People with limp legs train with each calf resting in a padded support, and this is the stiff piece behind the padding. It is welded to a flat aluminium bar, 26 mm wide, that runs along the leg. A 10 mm foam pad is glued inside, 70 mm wide along the leg, and a 62 mm soft band wraps round the outside and closes over the calf. Calves measure 300 to 400 mm round, and the leg must go in from the side away from the bar, with the band open. A leaning leg presses with 50 N, toward the bar or away from it. Skin and sweat come near it, and it is wiped with disinfectant. Each trainer has two, which makes 3,000 a year.

I want an open trough that is stiff, light and weldable to the bar. Laser-cut 5052-H32 sheet, 2 mm thick, rolls easily, welds well and stands up to sweat.

The middle stays flat for 26 mm, so it lies fully on the bar. On each side a wing is rolled through 60° at 60 mm inside radius. With 10 mm of foam the leg meets a 50 mm radius. Carried right round, that shape would measure 2π × 50 + 2 × 26 = 366 mm, within the range of calves. Stopping at 60° leaves about 113 mm open between the foam's edges, and the band does the rest.

Along the leg the shell is 58 mm, so pad and band both overhang its curved edges. At the wings' tips the foam ends flush with the metal, so with the band open a limp leg passes bare metal on its way in. Square corners and sharp edges could cut it there, so the four corners are rounded to 10 mm and all the shell's edges to 0.5 mm. The laser cuts the corners, and the edges are brushed round while the blank is still flat. If half of the 50 N acts on each wing's tip, the root sees 25 × 54 mm = 1.35 Nm, or 35 MPa. Even metal softened by the weld takes that.

The part in CadQuery (millimetres):

```python
"""Cuff shell. X runs along the leg. Z is measured outward from the trainer's middle plane, and the shell meets its bar at Z = 82."""

import math
import cadquery as cq

ROD_T = 6
ROD_Z = 68
CUFF_ROD_W = 26
CUFF_ROD_T = 8
CUFF_W = 62
CUFF_T = 2
CUFF_R = 62
CUFF_ARC = 60
CUFF_CORNER = 10
CUFF_EDGE = 0.5

CUFF_Z = ROD_Z + ROD_T + CUFF_ROD_T
thickness = CUFF_T
width = CUFF_W - 4


def wing(radius, angle, side=1):
    """A point (Y, Z) on a wing's arc, at an angle from the flat; side -1 is the wing at -Y."""
    a = math.radians(angle)
    return side * (CUFF_ROD_W / 2 + radius * math.sin(a)), CUFF_Z + CUFF_R - radius * math.cos(a)


inner = CUFF_R - CUFF_T

part = (
    cq.Workplane("YZ", origin=(-width / 2, 0, 0))
    .moveTo(*wing(CUFF_R, 0, -1))
    .lineTo(*wing(CUFF_R, 0))
    .threePointArc(wing(CUFF_R, CUFF_ARC / 2), wing(CUFF_R, CUFF_ARC))
    .lineTo(*wing(inner, CUFF_ARC))
    .threePointArc(wing(inner, CUFF_ARC / 2), wing(inner, 0))
    .lineTo(*wing(inner, 0, -1))
    .threePointArc(wing(inner, CUFF_ARC / 2, -1), wing(inner, CUFF_ARC, -1))
    .lineTo(*wing(CUFF_R, CUFF_ARC, -1))
    .threePointArc(wing(CUFF_R, CUFF_ARC / 2, -1), wing(CUFF_R, 0, -1))
    .close()
    .extrude(width)
)

# A limp leg passes the wings' tips: first their four corners are rounded, then the edges all round, inside and out
part = part.edges().filter(lambda e: e.Length() < thickness + 1).fillet(CUFF_CORNER)
part = part.edges().filter(lambda e: thickness + 1 < e.Length() < width - 1).fillet(CUFF_EDGE)  # leaves out the smooth seams

result = part
```
